Please design the insulation between one side of a motor coil and the steel tooth it is wound on. There are two per tooth and 24 per motor, so 144,000 a year.

Take the corner where the tooth's flank meets the yoke as datum. The flank runs 21.1 mm inward from it. There the tooth's shoe spreads out, with a sloping face 1.85 mm long at 37° to the flank. The yoke's underside runs square to the flank; an insulator's peg stands on it from 5.45 mm out. The coil covers the first 4.96 mm. The stack is 127 mm long, and the insulator at each end has flanks level with the tooth's for 2 mm.

Twelve wires side by side need 20.76 mm along the flank. The coil runs on a 200 V class amplifier at about 130 °C and is potted later. The insulation goes in from the end of the stack, before winding.

Slot room is worth more as copper, so the insulation is thin film: a 0.25 mm polyester laminate with aramid paper, class F. Under the yoke it leaves 21.1 − 0.25 = 20.85 mm for the twelve wires, which need 20.76.

A steel-rule die cuts a flat strip, and two hot folds give it the tooth's shape. The leg under the yoke is 5 mm, which covers the coil's width and stops 0.45 mm short of the peg. At the other end a 2.2 mm return follows the shoe's slope and passes its edge by 0.35 mm, so no wire faces bare steel there.

The length is 131 mm. That puts 2 mm beyond each end of the stack, beside the end insulators, and closes the path at the joint between steel and plastic. The folds have radii of 0.25 mm inside and 0.5 mm outside, so the film doesn't crack and still sits in the corners.

The part in CadQuery (millimetres):

```python
"""Slot liner. Film over the shoe, along the tooth's flank and under the yoke; the upper fold's outside corner is the origin."""

import math
import cadquery as cq

BORE_D = 51
SHEET, SHEETS = 0.5, 254
STACK = SHEET * SHEETS
TOOTH_W, TOOTH_ROOT, YOKE = 9.5, 26.9, 48
TIP_ANGLE, TIP_T = 13, 0.6
LINER_T, LINER_LAP, LINER_LEG, LINER_RETURN = 0.25, 2, 5, 2.2


def polar(radius, angle):
    return radius * math.cos(math.radians(angle)), radius * math.sin(math.radians(angle))


SHOE = polar(BORE_D / 2 + TIP_T, 90 - TIP_ANGLE)
LINER_L, LINER_FLANK = STACK + 2 * LINER_LAP, YOKE - TOOTH_ROOT
SHOE_ANGLE = math.degrees(math.atan2(SHOE[0] - TOOTH_W / 2, TOOTH_ROOT - SHOE[1]))


def liner_corners():
    """The liner's back, from the end of its return to the end of its leg, and then its face."""
    root = cq.Vector(0, -LINER_FLANK)
    end, across = root + cq.Vector(polar(LINER_RETURN, SHOE_ANGLE - 90)), cq.Vector(polar(LINER_T, SHOE_ANGLE))
    back = [end, root, cq.Vector(0, 0), cq.Vector(LINER_LEG, 0)]
    face = [
        end + across,
        root + cq.Vector(LINER_T, LINER_T * math.tan(math.radians(SHOE_ANGLE / 2))),
        cq.Vector(LINER_T, -LINER_T),
        cq.Vector(LINER_LEG, -LINER_T),
    ]
    return back, face


back, face = liner_corners()
liner = (
    cq.Workplane("XY")
    .workplane(offset=-LINER_L / 2)
    .polyline([(p.x, p.y) for p in face + back[::-1]])
    .close()
    .extrude(LINER_L)
)
for side, radius in ((face, LINER_T), (back, 2 * LINER_T)):
    lower, upper = [cq.selectors.NearestToPointSelector(fold.toTuple()) for fold in side[1:3]]
    liner = liner.edges(lower + upper).fillet(radius)

result = liner
```
